- What it is: the front half of the domed cap over a toy robot's right shoulder. It rocks with the arm, 15 degrees each way.
- Datum: the shoulder axis. u is the distance from the robot's middle toward its right, y = 0 the seam with the front negative, z up.
- Rear half: meets it at y = 0; 2.3 x 8 mm screws come from behind at u/z = 47.5/11.9 and 59/4.4. Their heads seat 2.3 mm behind the seam, and round each screw a recess 4.2 mm across and 0.8 mm deep takes a spigot of this half.
- Torso: its side ends at u = 37.1 mm.
- Shoulder hub: 11 mm across, from the torso to u = 39.
- Upper arm: comes up through the underside, at u = 39.2 to 63.8 and forward to y = -11.
- Two decorative studs, 9.6 mm across with 11.2 mm flanges 1 mm thick, stand on the seam: at u/z = 47.8/17.4 upright, and at 62.2/9.3 leaning out 55 degrees. A child may pull one with 70 N.
- Volume: 100,000 a year.

The cap must enclose an arm and a hub that are already in place, and trap two studs, so it closes round them from front and back. This half is an injection-moulded ABS shell with 1.6 mm walls, and everything it holds lies on the parting.

The side toward the torso is flat at u = 37.4 mm, 0.3 mm clear of it. A half-bore of 11.25 mm rides on the hub. The floor is open for the arm up to u = 64.1 and y = -12.6 mm, and the arm carries the cap round with it.

Each stud's flange lies behind the edge of a hole cut into both halves. A pull therefore bears on the shell and not on cement; the 70 N is still to be tested. The shell alone is too thin to hold a flange from both sides: without ribs one can tip inward about 0.9 mm in this half before it meets the screw boss, and the leaning stud can also lift about 0.6 mm. So a rib joins each screw boss to the dome, with a slot for the flange that leaves 0.05 to 0.12 mm behind it. The rear half's screw tubes back the flange as closely, and between them it can tip no more than about 0.2 mm. A third rib, inside the dome along the upper edge of the leaning stud's hole, reaches to 0.05 mm from the front of its flange. All are 0.8 mm thick at the seam, except the third, which the stud's hole trims to 0.6 mm there, and about 1 mm at the outer wall. They run straight from one to the other, so that the core draws off them. The rear half's designer is asked for the same third rib; without it the rear of that flange can still lift.

Two bosses with pilot holes take the screws from behind, so none shows in front. A rolled bead stiffens the lower rim. The gate is on the flat face, which the torso hides.

CAD program (FreeCAD, mm):

```python
"""Right cap front. It is drawn for the left shoulder, with x = u, and mirrored at the end, so that the finished part has x = -u."""

import FreeCAD as App
import Part
from FreeCAD import Vector
from math import copysign, cos, hypot, pi, radians, sin, tan


def paired(*half):
    """The corners of one half of an outline, then their mirror images."""
    return [*half, *((-u, *rest) for u, *rest in reversed(half) if u)]


WALL = 1.6
DRAFT, CORE_DRAFT = 1.5, 0.6
PILOT_D = 1.8
BOSS_D = 5
SPIGOT_D, SPIGOT_RISE = 4, 0.8
JOURNAL_D = 11
CAP = dict(x0=31.5, x1=66.2, low=-20, belt=-1, top=18.6, under=45, crown=2.4, shoulder=2.2, end=0.992)
CAP_DEPTH, CAP_FULLNESS, CAP_X, CAP_RIM, CAP_TILT = 16.8, 2.8, 37.4, (52, -12.8), 8
CAP_SCREWS = [(47.5, 11.9), (59, 4.4)]
STUDS = [((47.8, 17.4), 0), ((62.2, 9.3), 55)]  # foot and lean
STUD_D = 9.6

X, Y, Z = Vector(1, 0, 0), Vector(0, 1, 0), Vector(0, 0, 1)


def sketch(points):
    """A face through corner points."""
    return Part.Face(Part.makePolygon([*points, points[0]]))


def spun(plane, profile):
    """A profile (radius, height) revolved about the plane's normal, from its x axis on."""
    solid = sketch([Vector(r, 0, h) for r, h in profile]).revolve(Vector(0, 0, 0), Z, 360)
    solid.Placement = plane
    return solid


def post(plane, d, start, end, draft=CORE_DRAFT, lead=0.0):
    """A round post or hole, d across at the start and narrowing by the draft; lead flares its start, or chamfers it if negative."""
    way, radius = copysign(1, end - start), d / 2
    mouth = [(radius + lead, start), (radius, start + way * abs(lead))] if lead else [(radius, start)]
    return spun(plane, [(0, start), *mouth, (radius - abs(end - start) * tan(radians(draft)), end), (0, end)])


def beyond(point, normal):
    """All that lies past a point in the direction of a normal."""
    box = Part.makeBox(400, 400, 200, Vector(-200, -200, 0))
    box.Placement = App.Placement(point, App.Rotation(Z, normal))
    return box


def running(steps):
    """The running total of some steps, from 0 on."""
    run = [0.0]
    for step in steps:
        run.append(run[-1] + step)
    return run


def bulge(z, x0, x1, depth, fullness, past=1):
    """Half a superellipse across x, leaning in from the parting by the draft; straight sides carry it past the parting."""
    middle, half, lean = (x0 + x1) / 2, (x1 - x0) / 2, tan(radians(DRAFT))
    point = lambda x, out: Vector(x, -out, z - out * lean)
    turns = [k * pi / 400 for k in range(401)]
    rises = [0, *(depth * sin(t) ** (2 / fullness) for t in turns[1:-1]), 0]
    fine = [point(middle + (half - lean * rise) * copysign(abs(cos(t)) ** (2 / fullness), cos(t)), rise) for t, rise in zip(turns, rises)]
    run = running((b - a).Length for a, b in zip(fine, fine[1:]))
    step = run[-1] / 14
    points = [fine[0]]
    for k in range(1, 14):
        s = step * k
        i = sum(r <= s for r in run) - 1
        points.append(fine[i] + (fine[i + 1] - fine[i]) * ((s - run[i]) / (run[i + 1] - run[i])))
    points.append(fine[-1])
    ways = [Vector(-lean, -way, -lean * way).normalize() * step for way in (1, -1)]
    curve = Part.BSplineCurve()
    curve.interpolate(Points=points, Parameters=[float(k) for k in range(15)],
                      InitialTangent=ways[0], FinalTangent=ways[1])
    back = [fine[-1], point(x0 - past * lean, -past), point(x1 + past * lean, -past), fine[0]]
    return Part.Wire([curve.toShape(), *(Part.LineSegment(a, b).toShape() for a, b in zip(back, back[1:]))])


def barrel(depth, fullness, grow, x0, x1, low, belt, top, under, crown, shoulder, end):
    """Half an upright barrel with a domed top, lofted through its sections; it runs past the parting."""
    def row(z):
        t = (z - belt) / (top - belt + grow) if z > belt else (belt - z) / under
        full = lambda power: (1 - t ** power) ** (1 / power)
        return z, ((x1 - x0) / 2 + grow) * full(shoulder if z > belt else 3), (depth + grow) * full(crown if z > belt else 3)
    last = belt + end * (top - belt + grow)
    fine = [row(low + (last - low) * sin(k * pi / 1200)) for k in range(601)]
    run = running(hypot(b[0] - a[0], b[2] - a[2]) for a, b in zip(fine, fine[1:]))
    rows = [fine[min(sum(r <= run[-1] * k / 15 - 1e-9 for r in run), 600)] for k in range(16)]
    middle = (x0 + x1) / 2
    return Part.makeLoft([bulge(z, middle - half, middle + half, deep, fullness) for z, half, deep in rows], True, False, False, 8)


def boss(plane, length):
    return post(plane, BOSS_D, 0, -length, -CORE_DRAFT)


def spigot(plane, root=0.5):
    return post(plane, SPIGOT_D, SPIGOT_RISE, -root, -CORE_DRAFT, -0.2)


def pilot(plane, depth, top=SPIGOT_RISE, d=PILOT_D):
    return post(plane, d + 0.04, top, -depth, CORE_DRAFT, 0.2)


def shoulder_cap():
    """Half a cap: a dome with a rolled rim, flat toward the torso, with a floor round the upper arm."""
    lean, tilt = tan(radians(DRAFT)), radians(CAP_TILT)
    under = Vector(sin(tilt), -lean, -cos(tilt))
    torso = Vector(-1, -lean, 0)
    foot_of_rim = Vector(CAP_RIM[0], 0, CAP_RIM[1])
    parting = beyond(Vector(0, 0, 0), Y)

    def body(grow):
        dome = barrel(CAP_DEPTH, CAP_FULLNESS, grow, **CAP)
        return dome.cut(beyond(Vector(CAP_X - grow, 0, 0), torso)).cut(beyond(foot_of_rim + under * grow, under))

    bead = Part.makeLoft([bulge(z, CAP["x0"] - CAP_RIM[0] - out, CAP["x1"] - CAP_RIM[0] + out, CAP_DEPTH + out, CAP_FULLNESS)
                          for z, out in ((-0.5, -0.6), (0.8, 0.65), (2.1, 1), (3.4, 0.55), (4.7, -0.8))], True, False, False, 8)
    bead.Placement = App.Placement(foot_of_rim, App.Rotation(Y, -CAP_TILT))
    bead = bead.cut(beyond(Vector(CAP_X + 0.3, 0, 0), torso)).cut(beyond(foot_of_rim - under * 0.3, under)).cut(parting)
    joints = cap_joints()
    cap = body(0).cut(parting).fuse(bead).removeSplitter()

    hollow = body(-WALL)
    for tool in [*(boss(joint, 20) for joint in joints), *stud_ribs()]:
        hollow = hollow.cut(tool)
    cap = cap.cut(hollow)

    opening = paired((12.6, 1), (12.3, -8.6), (6, -12.6))
    floor_hole = sketch([Vector(51.5 + x, y, -20) for x, y in opening]).extrude(Vector(0, 0, 12.5))
    cap = cap.cut(floor_hole.cut(beyond(Vector(CAP_X + WALL + 0.02, 0, 0), torso)))

    along_x = App.Placement(Vector(0, 0, 0), App.Rotation(Vector(1, 1, 1), 120))
    cap = cap.cut(post(along_x, JOURNAL_D + 0.25, CAP_X - 1, CAP_X + 2.6, 0))

    for foot, lean_out in STUDS:
        seat = [(0, -2.25), (STUD_D / 2 + 0.9, -2.05), (STUD_D / 2 + 0.9, -0.95), (STUD_D / 2 + 0.1, -0.9), (STUD_D / 2 + 0.1, 3), (0, 3)]
        cap = cap.cut(spun(stud_plane(foot, lean_out), seat))

    for joint in joints:
        cap = cap.fuse(spigot(joint))
    cap = cap.removeSplitter()
    for joint in joints:
        cap = cap.cut(pilot(joint, 9.4))
    return cap


def cap_joints():
    """The screws' places on the parting, their x axes up, so that the seam of each boss lies within its rib."""
    return [App.Placement(Vector(u, 0, v), App.Rotation(X, -90) * App.Rotation(Z, -90)) for u, v in CAP_SCREWS]


def stud_plane(foot, lean):
    return App.Placement(Vector(foot[0], 0, foot[1]), App.Rotation(Y, lean) * App.Rotation(Z, 90))


def rib(plane, x0, x1, y0, y1):
    """A rectangular rib along the draw. It has its size at the parting and widens by the draft."""
    sections = []
    for height in (-2, 20):
        grow = height * tan(radians(CORE_DRAFT))
        a, b, c, d = x0 - grow, x1 + grow, y0 - grow, y1 + grow
        sections.append(Part.makePolygon([Vector(a, c, height), Vector(b, c, height), Vector(b, d, height),
                                          Vector(a, d, height), Vector(a, c, height)]))
    solid = Part.makeLoft(sections, True, True)
    solid.Placement = plane
    return solid


def stud_ribs():
    """Ribs along the draw, which the studs' seats trim: one at the upper edge of the leaning stud's flange, and one from each boss to the dome, slotted for the flange."""
    upright, leaning = (App.Placement(Vector(foot[0], 0, foot[1]), App.Rotation(X, 90) * App.Rotation(Z, -lean))
                        for foot, lean in STUDS)
    on_boss, at_edge = (-0.4, 0.4, -5, 1), (-5.5, -4.7, -1.4, 1)
    return [rib(leaning, *at_edge), rib(upright, *on_boss), rib(leaning, *on_boss)]


part = shoulder_cap()

result = part.mirror(Vector(0, 0, 0), X)
Part.show(result)
```
